A solenoid pulls its plunger up to trip a breaker on short circuit. This part is the fixed pole that the plunger is drawn to.

Distances are along the coil's axis from the underside of the yoke's upper arm.
- Yoke arm: 1 mm thick, with a 4.3 mm wide fork open to one side. It must hold this part firmly and pass flux into it.
- Bobbin bore: 6.6 mm in diameter at the yoke, narrowing to 6.46 mm at 6.5 mm below.
- Plunger: 6 mm in diameter, its face 10 mm below at rest, with a 3.5 mm stroke.
- A striker of 2.4 mm diameter rises from the plunger along the axis. Its end rests 2.3 mm above the datum and must stay proud of this part. Its 3.4 mm collar has its top 9.2 mm below.
- Return spring: 3.4 mm outside diameter, standing on the collar. It needs a seat 8 mm higher to give 1.2 N.
- Above the yoke, a strip ends 3 mm from the axis.
- 900,000 a year.

The core has to conduct flux, hold a spring and let the striker through. Low-carbon C10C steel is magnetically soft and heads well cold. The blank is cupped in the header, its web is pierced, a groove is rolled for the yoke, and the part is nickel plated.

- **Pole face:** 6.5 mm below the yoke, which leaves exactly the 3.5 mm stroke.
- **Outside:** 6.2 mm in diameter near the face and 6.4 mm at the yoke. It follows the bobbin's taper, so the air gap around it stays small.
- **Spring pocket:** 3.8 mm in diameter and 5.3 mm deep. Its floor is 8 mm above the collar, which gives the 1.2 N. The collar can also enter it at the end of the stroke.
- **Striker hole:** 2.6 mm, free round the 2.4 mm striker.
- **Neck:** 4.4 mm in diameter, pressed sideways into the 4.3 mm fork. The body below and a 5.4 mm head above lock it lengthwise.
- **Head:** it clears the neighbouring strip by 0.3 mm and leaves the striker 0.4 mm proud.

CAD program (build123d, mm):

```python
"""Fixed core. Z runs up its axis from the pole face; the underside of the yoke's upper arm is at Z = 6.5."""

from build123d import *

CORE = [(1.3, 5.3), (1.9, 5.3), (1.9, 0), (2.9, 0), (3.1, 0.3), (3.2, 6.5), (2.2, 6.5)]
CORE_HEAD = [(2.2, 7.6), (2.7, 7.6), (2.7, 8.4), (1.3, 8.4)]


def outline(*points, mode=Mode.ADD):
    face = Face(Wire.make_polygon(points))
    add(face if face.normal_at().Z > 0 else -face, mode=mode)


profile = CORE + CORE_HEAD

with BuildPart() as part:
    with BuildSketch(Plane.XZ):
        outline(*profile)
    revolve(axis=Axis.Z)

result = part.part
```
